- Lid of a hexacopter's equipment bay, and the deck that two battery packs are strapped to.
- Datum: hub centre, +y to the tail. It rests on sixteen M3 standoffs: (±70.5, ±38), (±27, -195), (±19, 198), and 107 mm out at 60°, 120°, 240° and 300° from +x, 7.5 mm either side of each line.
- Packs: 4.2 kg together, at up to 4.9 times their weight (full thrust of 408 N with no payload, 8.5 kg in all), held by two straps 22 mm wide that cross at y = ±37. They lie on rubber pads 2 mm thick, glued to the deck, which ring its middle from x = ±21 and y = ±69 outwards.
- Two battery sockets in holders come up at (±31.5, 168); each needs an opening 13 × 35 mm.
- The video antenna, up to 9.2 mm thick here, rises between the two tail standoffs. It leans 25° aft and passes the plate at about x = 0, y = 204.
- Camera cheeks 2 mm thick stand at x = ±11, y = -174, with tabs 15.6 mm long. The lens reaches to about y = -206 and needs guarding.
- The boards below give off heat. The whole aircraft must stay light and cheap.
- Made at 500 a year.

Packs at 4.9 times their weight press with 4.2 × 9.81 × 4.9 = 202 N, spread over a deck on sixteen posts. I use 4 mm laminate of carbon and epoxy, with plies at 0, 45 and 90°, routed, since every opening then costs only cutter time. A plate cut to the same outline from phenolic laminate must not be flown.

The plate is 152 mm wide in the middle, to take the side posts, and narrows towards both ends. It is about 412 mm long. At the nose it splits into two horns that reach past the lens on either side and take a knock first.

Strap slots of 24 × 3 mm lie at x = ±56, so the 22 mm webbing runs under the plate and up both sides of the packs. Large crosses, a lattice and two vents are cut from the rest, which saves weight. The packs and their pads all but shut the lattice and the vents, so warm air leaves the bay by the crosses, which lie beyond the pads, and by its open sides. Inside corners are 1.2 mm or more, so a 2 mm cutter does them all. The socket openings are rounder toward the tail than toward the nose.

CAD program (CadQuery, mm):

```python
"""Top plate."""

import math
import cadquery as cq

ROTORS = 6
ARM_STEP = 360 / ROTORS
PLATE_T = 4
M3_CLEAR = 3.4
ROUTER_R = 1.2  # inside corners of the routed plates
ROOT_POST_R, ROOT_POST_GAP = 107, 15
TOP_OUTLINE = [(11, 193, 3), (17, 206, 4), (30, 201, 6), (41, 191, 4), (41, 161, 2), (50, 155, 3), (50, 112, 4), (76, 97, 6),
               (76, -99, 6), (51, -114, 4), (51, -160, 3), (37, -169, 2), (37, -203, 4), (26, -209, 4), (20, -197, 2)]
SIDE_POST, NOSE_POST, TAIL_POST = (70.5, 38), (27, -195), (19, 198)
CROSS_Y = 111  # middle of the large X
CROSS_SIDE = [(36, 26), (36, 11), (27, 0), (36, -11), (36, -26), (29, -26), (29, -13), (13, 0), (29, 13), (29, 26)]
CROSS_END = [(0, 13), (7, 8), (21, 19), (21, 26), (8, 26), (0, 19)]
LATTICE_Y, LATTICE_DIAMOND = 29, 23
LATTICE_CORNER = [(20, 24), (4, 24), (20, 8)]
VENT_Y, VENT = 64, (40, 8)
STRAP_Y, STRAP_X, STRAP_SLOT = 37, 56, (24, 3)
SOCKET_X, SOCKET_Y, SOCKET_WINDOW = 31.5, 168, (13, 35)
CAMERA_W = 20
CHEEK_Y = -174
CHEEK_SLOT = (18, 2.4)


def turned(x, y, angle):
    c, s = math.cos(math.radians(angle)), math.sin(math.radians(angle))
    return x * c - y * s, x * s + y * c


def both_sides(points):
    """A half outline and its mirror image across x = 0."""
    return [*points, *[(-p[0], *p[1:]) for p in reversed(points) if p[0]]]


def quartered(x, y):
    return [(x, y), (-x, y), (-x, -y), (x, -y)]


def outline(points, radius=ROUTER_R):
    """A polygon with round corners; a point's third number is its own radius."""
    if sum(a[0] * b[1] - b[0] * a[1] for a, b in zip(points, [*points[1:], points[0]])) < 0:
        points = points[::-1]
    corners = [p[:2] for p in points]
    sketch = cq.Sketch().polygon([*corners, corners[0]])
    for p in points:
        r = p[2] if len(p) > 2 else radius
        sketch = sketch.reset().vertices(cq.selectors.NearestToPointSelector((*p[:2], 0))).fillet(r)
    return sketch.reset()


ROOT_POSTS = [turned(ROOT_POST_R, side * ROOT_POST_GAP / 2, k * ARM_STEP) for k in (1, 2, 4, 5) for side in (1, -1)]
FLOOR_POSTS = [*quartered(*SIDE_POST), *both_sides([NOSE_POST]), *both_sides([TAIL_POST])]
CHEEK_SLOTS = both_sides([((CAMERA_W + CHEEK_SLOT[1]) / 2, CHEEK_Y)])  # the camera's screws draw the tabs against the inner walls


def socket_shape():
    """Square toward the nose and round toward the tail."""
    w, l = (size / 2 for size in SOCKET_WINDOW)
    return outline([(w, -l, 2), (w, l, 5.5), (-w, l, 5.5), (-w, -l, 2)])


openings = []
for end in (1, -1):
    for side in (1, -1):
        openings.append(outline([(side * x, end * CROSS_Y + y) for x, y in CROSS_SIDE]))
        for way in (1, -1):
            openings.append(outline([(side * x, end * LATTICE_Y + way * y) for x, y in LATTICE_CORNER]))
    openings.append(outline(both_sides([(x, end * (CROSS_Y - y)) for x, y in CROSS_END])))
openings.append(outline(both_sides([(x, -CROSS_Y - y) for x, y in CROSS_END])))

lattice = cq.Workplane("XY").placeSketch(*openings).extrude(PLATE_T)
diamonds = (
    cq.Workplane("XY")
    .pushPoints([(0, LATTICE_Y), (0, -LATTICE_Y)])
    .polygon(4, LATTICE_DIAMOND * math.sqrt(2))
    .extrude(PLATE_T)
    .edges("|Z")
    .fillet(ROUTER_R)
)
vents = (
    cq.Workplane("XY")
    .pushPoints([(0, VENT_Y), (0, -VENT_Y)])
    .rect(*VENT)
    .extrude(PLATE_T)
    .edges("|Z")
    .fillet(ROUTER_R)
)
socket = cq.Workplane("XY").placeSketch(socket_shape()).extrude(PLATE_T)

plate = (
    cq.Workplane("XY")
    .placeSketch(outline(both_sides(TOP_OUTLINE)))
    .extrude(PLATE_T)
    .cut(lattice)
    .cut(diamonds)
    .cut(vents)
    .pushPoints(quartered(STRAP_X, STRAP_Y))
    .slot2D(*STRAP_SLOT, 90)
    .cutBlind(PLATE_T)
    .pushPoints(CHEEK_SLOTS)
    .slot2D(*CHEEK_SLOT, 90)
    .cutBlind(PLATE_T)
)
for x, y in both_sides([(SOCKET_X, SOCKET_Y)]):
    plate = plate.cut(socket.translate((x, y, 0)))
plate = plate.pushPoints([*ROOT_POSTS, *FLOOR_POSTS]).circle(M3_CLEAR / 2).cutBlind(PLATE_T)

result = plate
```
